We need the roof plate of a spraying drone's centre frame, 120 a year. It ties six arm mounts together, 60° apart, the first along +x. All positions are from the centre.

Each mount touches the plate only from 84 to 96 mm and from 148 to 160 mm out. It offers a 9 mm spigot, 2 mm high with a 0.3 mm chamfer on its end, at 90 mm; M4 threads at 90 mm, 16 mm to either side, and at 154 mm, 16 mm clockwise; an M4 clamp screw at 154 mm, 24 mm anticlockwise; and an M3 screw at 154 mm on the arm's line. Each spigot can push inward with 2.3 kN.

Four 8 mm posts with M3 threads stand on top at (±137, ±13). A 54 mm receiver sticks on at (0, -122), and a 46 x 26 mm one at (0, 108). Six plugs at 50 mm radius must lift out by hand from below. A ball-end key must reach the legs' M4 screws from above: they sit 44 mm below the plate, in threes within 9 mm of (±122, ±70). The cover's inside is 176 mm out on the arms' lines and 159 mm midway between.

The load lies in the plate's own plane, so a flat sheet does the job: 2 mm 7075-T6, laser cut. With no help from the screws, a spigot bears on its hole, below its chamfer, with 2,300 / (9 x 1.7) = 150 MPa, well under the alloy's yield near 500 MPa. The hole is 9.2 mm, so that six mounts go in together.

The outline is a twelve-sided figure, 160 mm out at the arms and 155 mm between them, inside the cover. A hatch, 78 mm from centre to flat on the arms' lines, leaves over 20 mm beyond the plugs for fingers.

Metal goes where no mount touches. A 24 x 36 mm window sits over each mount's open middle, from 107 to 131 mm, and stops short of the 8 mm posts. Four 44 mm holes between the arms save more, and let the key in to the leg screws: it leans about 14° to the farthest, and a ball end allows 25°. The two fields under the receivers stay whole.

CAD program (CadQuery, mm):

```python
"""Upper plate."""

import math
import cadquery as cq

ARM_COUNT = 6
CLEAR = {3: 3.4, 4: 4.5, 5: 5.5}
PLATE_T = 2
PLATE_FLAT, PLATE_HALF = 160, 33  # the upper plate
MOUNT_RADII = (90, 154)
MOUNT_SPIGOT = 9
MOUNT_SCREW_Y = 16
MOUNT_CLAMP_Y = 24
HATCH_FLAT, HATCH_HALF = 78, 30
CANOPY_POSTS = [(x, y) for x in (-137, 137) for y in (-13, 13)]


def polar(radius, angle):
    return radius * math.cos(math.radians(angle)), radius * math.sin(math.radians(angle))


def turned(point, angle):
    x, y = point
    c, s = polar(1, angle)
    return x * c - y * s, x * s + y * c


def on_every_arm(*points):
    return [turned(p, 60 * k) for k in range(ARM_COUNT) for p in points]


def hexagon_plate(flat, half, radius):
    """Six faces that look along the arms, joined by six others."""
    return (
        cq.Workplane("XY")
        .polyline(on_every_arm((flat, -half), (flat, half)))
        .close()
        .extrude(PLATE_T)
        .edges("|Z")
        .fillet(radius)
    )


MOUNT_UNDER = [(r, d * MOUNT_SCREW_Y) for r in MOUNT_RADII for d in (-1, 1)]
MOUNT_OVER, MOUNT_CLAMP, MOUNT_LIMIT, MOUNT_PILOT = MOUNT_UNDER[:3], (MOUNT_RADII[1], MOUNT_CLAMP_Y), (MOUNT_RADII[1], 0), (MOUNT_RADII[0], 0)

window = cq.Sketch().rect(24, 36).vertices().fillet(8).reset()

plate = (
    hexagon_plate(PLATE_FLAT, PLATE_HALF, 8)
    .cut(hexagon_plate(HATCH_FLAT, HATCH_HALF, 10))
    .pushPoints(on_every_arm(*MOUNT_OVER, MOUNT_CLAMP))
    .circle(CLEAR[4] / 2)
    .cutBlind(PLATE_T)
    .pushPoints(on_every_arm(MOUNT_PILOT))
    .circle(MOUNT_SPIGOT / 2 + 0.1)
    .cutBlind(PLATE_T)
    .pushPoints(CANOPY_POSTS + on_every_arm(MOUNT_LIMIT))
    .circle(CLEAR[3] / 2)
    .cutBlind(PLATE_T)
    # let a key in to the leg screws, and lighten it
    .pushPoints([polar(118, a) for a in (30, 150, 210, 330)])
    .circle(22)
    .cutBlind(PLATE_T)
    # lighten it over the mounts
    .polarArray(sum(MOUNT_RADII) / 2 - 3, 0, 360, ARM_COUNT)
    .placeSketch(window)
    .cutBlind(PLATE_T)
)

result = plate
```
